- Closes a gimbal's tilt housing, holds the front bearing and joins it to a fork. Datum: tilt axis; z = 0 at the housing's rim, +z toward the camera, x toward the fork. In mm.
- Housing: 62 outside, 50.05 bore, four M3 threads at radius 28, on the diagonals.
- Bearing 15 x 24 x 5, z = −2.5 to 2.5, bonded. The camera's cradle turns from z = 6 on.
- Fork: two plates, 36 apart. M3 screws at x = 41 and 48, 2 mm dowels at x = 36 and 53, all at z = −3.
- On one side of the camera, a 3 mm pin on the cradle, at radius 18, reaches in to z = 2. With the camera level it stands at −90° from x; it must stop at −123° and at 3°, against 0.7 N m.
- Two bearings share 1.6 kg: 24 N each at 3 g.
- 400 a year.

Both tilt bearings have to lie on one line, though they sit on separate pieces at the ends of a fork. So the bearing seat and the lug for the fork are milled in one piece of 6061. Four dowels fix the lug's place, and the screws only clamp. The dowel holes are not made with the rest of the part: they are drilled and reamed through plates and lugs together, screwed up with a mandrel in both bearing seats. The holes in the plates are then eased, and the two plates and two mounts stay a set.

The cover is 3.5 mm thick, which leaves 2.5 mm to the turning cradle. A short boss behind it gives the bearing its full 5 mm of seat, 24.02 mm across, against a 1 mm lip. A 1.2 mm spigot centres the cover in the housing.

The lug is 36 mm wide to fill the fork, 12.5 mm thick, and starts 2 mm outside the housing. A 14 mm eye goes through its middle.

A curved groove, 4 mm wide and 2 mm deep, takes the stop pin; its round ends are the stops. Both mounts have it, so one part serves either side.

The model, in OpenSCAD:

```openscad
// Tilt mount. The tilt housing's cover, with a lug that stands between the yoke plates.

$fn = 192;
eps = 0.01;

CLEAR_3 = 3.4;
PITCH_3 = 0.5;
LEAD_IN = 0.4;
MOTOR_OD = 50;
MOTOR_HOUSING = 62;
BEARING_OD = 24;
BEARING_WIDTH = 5;
BEARING_Z = -2.5;
SEAT_FIT = 0.02;
COVER_T = 3.5;
SPIGOT_H = 1.2;
TILT_Y = 90;
TILT_RANGE = [-30, 90];
OVERTRAVEL = 3;
STOP_PIN_D = 3;
TILT_PIN_R = 18;
TILT_GROOVE = [4, 2];  // width, depth
YOKE_GAP = 36;
YOKE_W = 12;
YOKE_Y = 93;
// the tilt mount's lug, from the tilt axis
LUG_X = [33, 56];
LUG_SCREWS = [41, 48];
LUG_DOWELS = [36, 53];
DOWEL_D = 2;
SIDES = [-1, 1];
DIAGONALS = [45, 135, 225, 315];

TILT_GROOVE_PLAY = (TILT_GROOVE[0] - STOP_PIN_D) / 2 / TILT_PIN_R * 180 / PI;
TILT_GROOVE_ENDS = [
    -90 + TILT_RANGE[0] - OVERTRAVEL + TILT_GROOVE_PLAY,
    -90 + TILT_RANGE[1] + OVERTRAVEL - TILT_GROOVE_PLAY
];
LUG_EYE_D = 14;
DOWEL_HOLE = 7;

reach = YOKE_Y + YOKE_W / 2 - TILT_Y;
lug_mid = (LUG_X[0] + LUG_X[1]) / 2;

// The point r out along a ray at that angle.
function polar(r, angle) = r * [cos(angle), sin(angle)];

// A hole that starts at the origin and runs up.
module hole(d, depth, lead_in = 0) {
    translate([0, 0, -eps])
        cylinder(h = depth + eps, d = d);
    if (lead_in > 0)
        translate([0, 0, -eps])
            cylinder(h = lead_in + eps, r1 = d / 2 + lead_in + eps, r2 = d / 2);
}

// A blind M3 thread, drilled three pitches deeper.
module tapped(depth) {
    hole(3, depth);
    hole(3 - PITCH_3, depth + 3 * PITCH_3);
}

module flange() {
    linear_extrude(COVER_T)
        offset(r = -6) offset(delta = 6)
            union() {
                circle(d = MOTOR_HOUSING);
                translate([0, -YOKE_GAP / 2])
                    square([LUG_X[1], YOKE_GAP]);
            }
}

module lug() {
    translate([LUG_X[0], -YOKE_GAP / 2, -reach])
        cube([LUG_X[1] - LUG_X[0], YOKE_GAP, reach + eps]);
}

// A spigot for the housing.
module spigot() {
    translate([0, 0, -SPIGOT_H])
        difference() {
            cylinder(h = SPIGOT_H + eps, r = MOTOR_OD / 2 - 0.025);
            translate([0, 0, -eps])
                cylinder(h = SPIGOT_H + 3 * eps, r = MOTOR_OD / 2 - 1.2);
        }
}

module arc_slot(r, width, from, to) {
    steps = 64;
    turn = (to - from) / steps;
    polygon(concat(
        [for (i = [0:steps]) polar(r + width / 2, from + i * turn)],
        [for (i = [1:23]) polar(r, to) + polar(width / 2, to + i * 7.5)],
        [for (i = [0:steps]) polar(r - width / 2, to - i * turn)],
        [for (i = [1:23]) polar(r, from) + polar(width / 2, from + 180 + i * 7.5)]
    ));
}

difference() {
    union() {
        flange();
        lug();
        spigot();
        translate([0, 0, BEARING_Z])
            cylinder(h = -BEARING_Z + eps, r = BEARING_OD / 2 + 2.5);
    }

    // the front bearing's seat and four screw holes
    translate([0, 0, BEARING_Z]) {
        hole(BEARING_OD + SEAT_FIT, BEARING_WIDTH, LEAD_IN);
        hole(BEARING_OD - 4, 20);
    }
    for (a = DIAGONALS)
        translate(polar((MOTOR_HOUSING + MOTOR_OD) / 4, a))
            hole(CLEAR_3, COVER_T + eps);

    translate([lug_mid, 0, -reach])
        hole(LUG_EYE_D, reach + COVER_T + eps);

    // for the stop pin, which stands on one side of the camera only
    translate([0, 0, COVER_T - TILT_GROOVE[1]])
        linear_extrude(TILT_GROOVE[1] + eps)
            arc_slot(TILT_PIN_R, TILT_GROOVE[0], TILT_GROOVE_ENDS[0], TILT_GROOVE_ENDS[1]);

    for (s = SIDES) {
        for (x = LUG_SCREWS)
            translate([x, s * YOKE_GAP / 2, TILT_Y - YOKE_Y])
                rotate([s * 90, 0, 0])
                    tapped(7);
        for (x = LUG_DOWELS)
            translate([x, s * YOKE_GAP / 2, TILT_Y - YOKE_Y])
                rotate([s * 90, 0, 0])
                    hole(DOWEL_D, DOWEL_HOLE);
    }
}
```
